This sleeve slides over a hand-held pipette's cone to push off the used tip, and comes off to be steamed at 121 °C. Measured from the cone's end, the cone is 3.1 mm across, 3.7 at 8 mm, 5.6 at 91 mm and up to 13 above 98 mm, the tip's collar seats at 5 mm and the sleeve travels 4 mm; a carrier pushes from its end at 118 mm, 3.9 to 5.6 mm each side of centre, and returns the sleeve by a bar ending at 122.5 mm, 11.5 to 12.65 mm behind the axis, while pusher lips 9.9 mm behind the axis guide it and a 3 mm slot at 124.5 mm gives access. Tips need 12 N, a careless thumb gives 90 N, the lowest 75 mm must pass a 10 mm hole, and 100,000 are needed a year.

Steam at 121 °C decides the material: PVDF stands it and can be moulded on a long tapered core.

The lower end starts at 6 mm, 1 mm clear of a seated tip. Its 3.8 mm bore clears the cone by 0.14 mm a side, and its 5.2 mm outside gives a ring to push on the collar. Inside its rounded edge that ring carries 90 / (π × (2.4² − 1.9²)) = 13 MPa under 90 N. The bore widens upwards, so the gap grows as the sleeve moves down. At 75 mm it is about 8 mm across, inside the 10 mm hole. Above, it opens into a 16 mm collar round the thick part of the cone.

A 1.4 mm plate behind the collar runs under the pusher's lips. Its two wings take the carrier's push. Between them a 13 mm arm carries a 0.8 mm barb that catches behind the bar. Lifting it 0.7 mm strains the arm about 1.5 × 1.4 × 0.7 / 10.7² = 1.3%, and pressing it through the slot frees the sleeve.

CAD program (build123d, mm):

```python
"""Ejector sleeve."""

import functools
import math
from build123d import *

DRAFT = 0.01  # mm a mm
HANDLE_X = 106
SEAM_Z = -8.5
RIM_Z = SEAM_Z - 0.2
BEVEL = [(HANDLE_X, 12.6), (113, 15.9)]
MOUTH, MOUTH_X = (9.2, 13.95), 124  # the pusher's inside where it slides over the sleeve's foot
FOOT_TOP, FOOT_UNDER, ARM_X, CARRIER_X, LATCH_X = -10, -11.4, 112, 118, 122.5
SLEEVE_X, COLLAR_X, COLLAR_TOP, COLLAR_R = 6, 95, 110.4, 8
SLEEVE_BORE = [(SLEEVE_X, 1.9), (8.5, 2), (25, 2.28), (91.3, 3.04), (96.5, 6.6), (COLLAR_TOP, 6.75)]


def outline(*corners):
    """A flat outline through corners (u, v), or (u, v, radius) where they are rounded."""
    with BuildSketch() as flat:
        Polygon(*[c[:2] for c in corners], align=None)
        for u, v, radius in [c for c in corners if len(c) == 3]:
            fillet(flat.vertices().sort_by_distance((u, v))[0], radius)
    return flat.sketch


def turned(*corners, mode=Mode.ADD):
    """Revolves an outline of (x, radius) about X."""
    return revolve(outline(*corners), Axis.X, mode=mode)


def across(flat, y0, y1, mode=Mode.ADD):
    """Extrudes a sketch of (x, z) from y0 to y1."""
    return extrude(Plane.XZ.offset(-y0) * flat, y1 - y0, dir=(0, 1, 0), mode=mode)


def block(xs, ys, zs, draft=0.0, mode=Mode.ADD):
    """A block between limits, which narrows by draft from the first z to the second."""
    def face(z, inset):
        (x0, x1), (y0, y1) = [(min(v) + inset, max(v) - inset) for v in (xs, ys)]
        return Face(Wire.make_polygon([(x0, y0, z), (x1, y0, z), (x1, y1, z), (x0, y1, z)]))
    return loft([face(zs[0], 0), face(zs[1], draft * abs(zs[1] - zs[0]))], ruled=True, mode=mode)


def oval(plane, half, up, down, side=1):
    """The grip's section: nearly elliptic above its widest line, fuller below. It runs round the front (side 1) or the back (-1)."""
    points = []
    for k in range(2, 23):
        c, s = side * math.sin(k * math.pi / 12), -side * math.cos(k * math.pi / 12)
        high, power = (up, 2.3) if s > 0 else (down, 3)
        r = (abs(c) ** power + abs(s) ** power) ** (-1 / power)
        points.append(plane.from_local_coords((half * r * c, high * r * s)))
    return Face(Wire([Edge.make_spline(points, parameters=list(range(21))), Edge.make_line(points[-1], points[0])]))


def bevel(mode):
    """Takes off the cone that rounds the lower end of the pipette's back."""
    turned(*BEVEL, (BEVEL[1][0], 20), (HANDLE_X, 20), mode=mode)


def mouth(x, inset=0.0):
    """The pusher's inside section near its lower end."""
    half, depth = [size + DRAFT * (MOUTH_X - x) - inset for size in MOUTH]
    return oval(Plane.YZ.offset(x), half, depth, depth, -1)


@functools.cache
def make_ejector_sleeve():
    with BuildPart() as foot:
        loft([mouth(HANDLE_X, 0.3), mouth(LATCH_X + 3, 0.12)])
        across(outline((HANDLE_X, RIM_Z - 0.05), (COLLAR_TOP, RIM_Z), (COLLAR_TOP, FOOT_TOP + 0.05), (LATCH_X + 2.5, FOOT_TOP - 0.1),
                       (LATCH_X + 2.5, FOOT_UNDER + 0.2), (LATCH_X + 0.7, FOOT_UNDER - 0.8), (LATCH_X + 0.2, FOOT_UNDER - 0.8),
                       (LATCH_X + 0.2, FOOT_UNDER), (ARM_X, FOOT_UNDER), (ARM_X, -15), (HANDLE_X, -15)), -10, 10, Mode.INTERSECT)
        bevel(Mode.SUBTRACT)
        for side in (1, -1):  # leaves the latch's arm, and two wings with a lead-in
            block((CARRIER_X, LATCH_X + 3), (side * 2.5, side * 10), (-9, -13), mode=Mode.SUBTRACT)
            block((ARM_X, CARRIER_X), (side * 2.5, side * 3.5), (-9, -13), mode=Mode.SUBTRACT)
            across(outline((CARRIER_X - 2, FOOT_TOP + 0.3), (CARRIER_X, FOOT_TOP - 0.6), (CARRIER_X, FOOT_TOP + 0.3)), side * 3, side * 10, Mode.SUBTRACT)
    with BuildPart() as sleeve:
        turned((SLEEVE_X, 0), (SLEEVE_X, 2.6, 0.2), (25, 3.5, 300), (91.6, 4.15, 6), (COLLAR_X, COLLAR_R - 0.1, 0.6), (COLLAR_TOP, COLLAR_R + 0.06), (COLLAR_TOP, 0))
        block((HANDLE_X, COLLAR_TOP), (-4.5, 4.5), (-6, RIM_Z - 0.1))
        add(foot.part)  # its plate runs under the pusher's lips and latches in the carrier
        block((HANDLE_X + 1.8, COLLAR_TOP), (-3, 3), (FOOT_TOP + 0.05, -COLLAR_R - 0.15), mode=Mode.SUBTRACT)
        turned((SLEEVE_X, 0), *SLEEVE_BORE, (COLLAR_TOP, 0), mode=Mode.SUBTRACT)
    return sleeve.part


result = make_ejector_sleeve()
```
